An arched cover on a glove's wrist hides the air distributor. This piece closes it from below and carries it on a plate sewn to the wrap. Take x across the wrist, y toward the fingers and z up. The cover is 78 mm long, with 1.6 mm walls; its back is at y = -11, and its front at y = 8.5 up to x = ±14 and at 12.5 from ±21 outward; its rim is at z = 7.2 up to x = ±17 and falls to 0.2 at ±26 and beyond. Bosses for 2.2 mm screws end at z = 4.8, at (±22.5, -6.2). The sewn plate spans x = -8 to 23 and is 18 mm wide, centred on y = -1. Its top is at z = 1.2 from x = 7 to 17.5 and slopes to -2.1 at x = -8; an island of 22.4 x 6.9 mm, 0.9 mm high, stands on it from x = -6.5. A hose at x = -31 can pull the cover toward -y with 30 N. Yearly need: 20,000.

The hose pulls 38.5 mm to one side of the sewn plate's middle, so the piece is twisted by about 30 N x 38.5 mm = 1.2 N m. A hollow keel takes this: 10 mm wide, 36.5 mm long, with walls of 1.4 mm. It fits round the island and is cemented there. Toward the hose it runs on past the plate and slopes up into the base, which stiffens the loaded side. I estimate 20 N/mm² at worst, which ABS bears.

The rest is a 1.4 mm skin that follows the cover's arched rim, set back 0.2 mm so that a mismatch doesn't show. A small lip inside each end of the cover locates it.

Two bosses rise to the cover's own. The screw heads sink into 4.5 mm recesses from below, clear of the wrist. Injection moulding forms arch, keel and recesses in one piece.

The model, in FreeCAD:

```python
"""Manifold base. It shuts the cover from below. Its keel is cemented to the sole, and carries a tug on the hose there at 20 N/mm2 at most."""

import math
import FreeCAD as App
import Part
from FreeCAD import Vector

RIB = 1.3
DRAFT = 1
FINE_DRAFT = 0.6
PLAY = 0.15
SMALL_HOLE = 2.5
SOLE_T = 1.2
COVER_LONG, COVER_TOP, COVER_ARCH, COVER_FOOT, COVER_T = 78, 18, 7.2, 0.2, 1.6
COVER_BACK, COVER_WAIST, COVER_FRONT, COVER_STEP = -11, 8.5, 12.5, (14, 21)
GALLERY_D = 8.4
GALLERY_Z = COVER_TOP - COVER_T - GALLERY_D / 2
END_PORT = (31, 4.5)
SHOULDER = (20, GALLERY_Z)
PLATE_T, SEAM_STEP = 1.4, 0.2  # the base, which stands a little back from the cover's rim
COVER_SCREWS = [(x, -6.2) for x in (-22.5, 22.5)]
COVER_SEAT = 3
COVER_BOSS = 4.8
HEAD_ROOM, SEAT_BOSS = 4.5, 6.2
WRIST = [(-30, -8.1), (7, 0), (17.5, 0), (45, -5.8)]  # the wrap's face under the manifold, as (x, z)
SADDLE_X = (-8, 23)
SADDLE_Y = -1
KEEL_X, KEEL_WIDE, KEEL_NOSE = (-19, 17.5), 10, 3  # the hollow keel under the base; it rises to z = KEEL_NOSE toward the hose


def post(at, d, z0, z1, draft=DRAFT):
    """A drafted pin, d across at its free end z1."""
    root = d / 2 + (z1 - z0) * math.tan(math.radians(draft))
    return Part.makeCone(root, d / 2, z1 - z0, Vector(*at, z0))


def mirrored(points):
    return [(-x, v) for x, v in points[::-1]] + points


def rounded(points, radius, z, inset=0.0):
    """A counterclockwise outline with its corners rounded, then drawn in by `inset`."""
    points = [Vector(x, y, z) for x, y in points]
    arcs = []
    for i, corner in enumerate(points):
        u = (corner - points[i - 1]).normalize()
        v = (points[(i + 1) % len(points)] - corner).normalize()
        turn = 1 if u.cross(v).z > 0 else -1
        n1, n2 = Vector(u.y, -u.x, 0), Vector(v.y, -v.x, 0)  # these point outward
        centre = corner - (n1 + n2) * (turn * radius / (1 + n1.dot(n2)))
        middle = (n1 + n2).normalize()
        arcs.append([centre + n * (turn * radius - inset) for n in (n1, middle, n2)])
    edges = []
    for i, arc in enumerate(arcs):
        edges.append(Part.Arc(*arc).toShape())
        edges.append(Part.LineSegment(arc[2], arcs[(i + 1) % len(arcs)][0]).toShape())
    return Part.Wire(edges)


def drafted(points, radius, z0, z1, draft):
    """A block on a rounded outline at z0, which narrows toward z1."""
    lean = abs(z1 - z0) * math.tan(math.radians(draft))
    return Part.makeLoft([rounded(points, radius, z0), rounded(points, radius, z1, lean)], True, True)


def cover_skin(inset):
    """The block within the cover's drafted walls, run out well below its rim."""
    end, low = COVER_LONG / 2 - inset, COVER_FOOT - 2
    step = [x + inset / 4 for x in COVER_STEP]
    plan = mirrored([(step[0], COVER_WAIST - inset), (step[1], COVER_FRONT - inset), (end, COVER_FRONT - inset), (end, COVER_BACK + inset)])[::-1]
    return drafted(plan, 5 - inset, low, COVER_TOP + 1, DRAFT)


def below(line):
    """All that lies under a line of points (x, z)."""
    outline = [(line[0][0], -40), *line, (line[-1][0], -40), (line[0][0], -40)]
    face = Part.Face(Part.makePolygon([Vector(x, -COVER_LONG, z) for x, z in outline]))
    return face.extrude(Vector(0, 2 * COVER_LONG, 0))


def under_cover(drop=0.0):
    """What lies below the cover's arched rim, or `drop` further down."""
    return below(mirrored([(x - drop / 3, z - drop) for x, z in ((SHOULDER[0] - 3, COVER_ARCH), (END_PORT[0] - 5, COVER_FOOT), (COVER_LONG, COVER_FOOT))]))


def under_sole(lift=0.0):
    """What lies below the wrap's face, or `lift` further up."""
    return below([(x, z + lift) for x, z in WRIST])


def head_rooms():
    return [post(at, HEAD_ROOM, COVER_FOOT - 2 * PLATE_T, COVER_SEAT, FINE_DRAFT) for at in COVER_SCREWS]


def end_lip(x):
    wires = []
    for z, inset in ((COVER_FOOT, 0), (COVER_FOOT + RIB, RIB * math.tan(math.radians(5)))):
        dx, dy = RIB / 2 - inset, KEEL_WIDE / 2 - inset
        wires.append(Part.makePolygon([Vector(x + i * dx, j * dy, z) for i, j in ((-1, -1), (1, -1), (1, 1), (-1, 1), (-1, -1))]))
    return Part.makeLoft(wires, True, True)


def keel_block(inset, draft):
    x0, x1 = KEEL_X[0] + inset, KEEL_X[1] - inset
    y0, y1 = SADDLE_Y - KEEL_WIDE / 2 + inset, SADDLE_Y + KEEL_WIDE / 2 - inset
    return drafted([(x0, y0), (x1, y0), (x1, y1), (x0, y1)], 2.5 - inset, COVER_ARCH, -COVER_ARCH, draft)


heel = (SADDLE_X[0], WRIST[0][1] * (WRIST[1][0] - SADDLE_X[0]) / (WRIST[1][0] - WRIST[0][0]) + SOLE_T)

base = cover_skin(SEAM_STEP).common(under_cover())
bosses = [post(at, SEAT_BOSS - 0.1, COVER_FOOT - PLATE_T, COVER_BOSS, FINE_DRAFT) for at in COVER_SCREWS]

# a lip inside each end of the cover
lip_x = (COVER_LONG - 2 * (COVER_T + PLAY) - RIB) / 2
lips = [end_lip(x) for x in (-lip_x, lip_x)]
base = base.multiFuse(bosses + lips).removeSplitter()
base = base.cut(under_cover(PLATE_T))

# the keel
keel = keel_block(0, FINE_DRAFT).cut(keel_block(PLATE_T, -FINE_DRAFT))
keel = keel.common(under_cover(PLATE_T / 2))
keel = keel.cut(under_sole(SOLE_T)).cut(below([(KEEL_X[0] - 1, KEEL_NOSE), heel]))
base = base.fuse(keel).removeSplitter()

for room in head_rooms():
    base = base.cut(room)
for at in COVER_SCREWS:
    base = base.cut(Part.makeCylinder(SMALL_HOLE / 2, 2 * COVER_BOSS, Vector(*at, 0)))

result = base.removeSplitter()
Part.show(result)
```
